- Part: front cover of a vane air motor, which also supports the rotor's front bearing.
- Measure from the face that closes the cylinder, on the motor's axis.
- It slides into a 32 mm housing bore together with the cylinder.
- Bearing 6 x 19 x 6, pressed on the rotor, rear face 2.5 mm ahead of the datum. The rotor is located endwise at its other end, so this bearing must be free to move along the axis.
- The rotor's 7.4 mm collar passes through to the bearing; the rotor's end runs 0.05 mm from the datum face.
- A disc spring, 28 mm outside, presses on the front with 680 N. The bearing must not stand proud of that face.
- No air passes here. Inside: oiled air at up to 7 bar, vane ends rubbing at 15,000 rpm.
- Quantity: 4,000 a year.

The bearing must be held radially but left free endwise. Its pocket is therefore 19.01 mm, 0.01 mm over the outer ring, and 6.3 mm deep. That leaves 0.3 mm behind the bearing, so heat or tolerances can't push the rotor against a plate. The same gap keeps the inner ring off the pocket's floor.

The plate is 8.5 mm thick, which brings the bearing flush with the front face. A 2.2 mm web remains toward the cylinder, with a 7.6 mm hole round the collar.

The disc spring's rim bears at 14 mm radius, near the cylinder's wall, so most of the 680 N goes into the wall and little bends the web.

With no ports or pin hole, the plate is a plain round piece that fits at any angle. It is turned from 16MnCr5, case-hardened against the rubbing vanes, and ground. The outside is 31.98 mm, with chamfered edges for sliding in.

CAD program (FreeCAD, mm):

```python
"""Front plate. z = 0 is the front face, where the disc spring presses; z runs toward the cylinder, and the brief's datum face is at z = 8.5."""

import FreeCAD as App
import Part
from FreeCAD import Vector

PLAY = 0.04
CLEAR = 0.2
EDGE = 0.3
B626 = (6, 19, 6)
BORE = 32
PLATE_T = 8.5
COLLAR_D = 7.4
FLOAT, FLOAT_PLAY = 0.3, 0.01  # the front bearing slides in its plate, so that the rear one alone sets the rotor's end play
MOTOR_D = BORE - PLAY / 2

plate = Part.makeCylinder(MOTOR_D / 2, PLATE_T)
rims = [e for e in plate.Edges if isinstance(e.Curve, Part.Circle)]
plate = plate.makeChamfer(EDGE, rims)

seat_r = (B626[1] + FLOAT_PLAY) / 2
seat = Part.makeCylinder(seat_r, B626[2] + FLOAT)
collar_hole = Part.makeCylinder((COLLAR_D + CLEAR) / 2, PLATE_T)
mouth = Part.makeCone(seat_r + EDGE, seat_r, EDGE)
plate = plate.cut(seat).cut(collar_hole).cut(mouth)

result = plate
Part.show(result)
```
